A benchtop mixer hangs its motor from a single upright. This part carries the upright and the user's vessel, and keeps the machine standing.

- Upright: 16 mm rod, end-tapped M10, held from below by an M10 × 25 bolt on a 2 mm washer. The tapped hole is 18 mm deep.
- Measured from the upright's axis, the motor's axis is 200 mm forward and 28 mm to the left. The vessel stands below it.
- Hanging mass 4.7 kg, its centre up to 735 mm above this part. The upright weighs 1.2 kg and is 748 mm high.
- No tipping on a 10 degree slope.
- Vessel: 150 N.
- Four rubber feet, 22 mm across and 10 mm high, each with an M4 × 8 screw through a 4 mm web.
- Bench space 300 × 500 mm; whole machine under 12 kg.
- Wet benches, ethanol wiping.
- 1,000 a year.

Tipping decides this part, so it has to be heavy and low. I use a flat plate of S235 steel, 235 × 330 × 8 mm: 620 cm³ × 7.85 = 4.9 kg. With the load at the top, the machine then tips sideways at about 12 degrees. The same plate in aluminium would weigh 1.7 kg and tip below 9 degrees.

The upright's 10.5 mm hole is on the centre line, 37 mm from the rear edge. That leaves the area in front free for the vessel. The bolt passes 2 mm of washer and 8 mm of plate, so 15 mm of it is in the rod.

The feet are 22 mm in from each edge, 191 mm apart across the plate. Their holes are blind, 5.2 mm deep from below, so the top stays closed and wipes clean; the screws need 4 mm.

Laser cutting gives the outline and the large hole. The foot holes are drilled and tapped, then masked while the plate is powder-coated against rust.

CAD program (build123d, mm):

```python
"""Base. The origin is the middle of the underside, 128 mm in front of the upright's axis; the front is toward -Y."""

from build123d import *

BASE_W, BASE_L, BASE_T = 235, 330, 8
FOOT_AT = [(x * (BASE_W / 2 - 22), y * (BASE_L / 2 - 22)) for x in (-1, 1) for y in (-1, 1)]
FOOT_TAP = 5.2
UPRIGHT_Y = 128
UPRIGHT_HOLE = 10.5

with BuildPart() as base:
    with BuildSketch():
        RectangleRounded(BASE_W, BASE_L, 2)
        with Locations((0, UPRIGHT_Y)):
            Circle(UPRIGHT_HOLE / 2, mode=Mode.SUBTRACT)
    extrude(amount=BASE_T)
    with Locations(*FOOT_AT):
        Hole(2, FOOT_TAP)

result = base.part
```
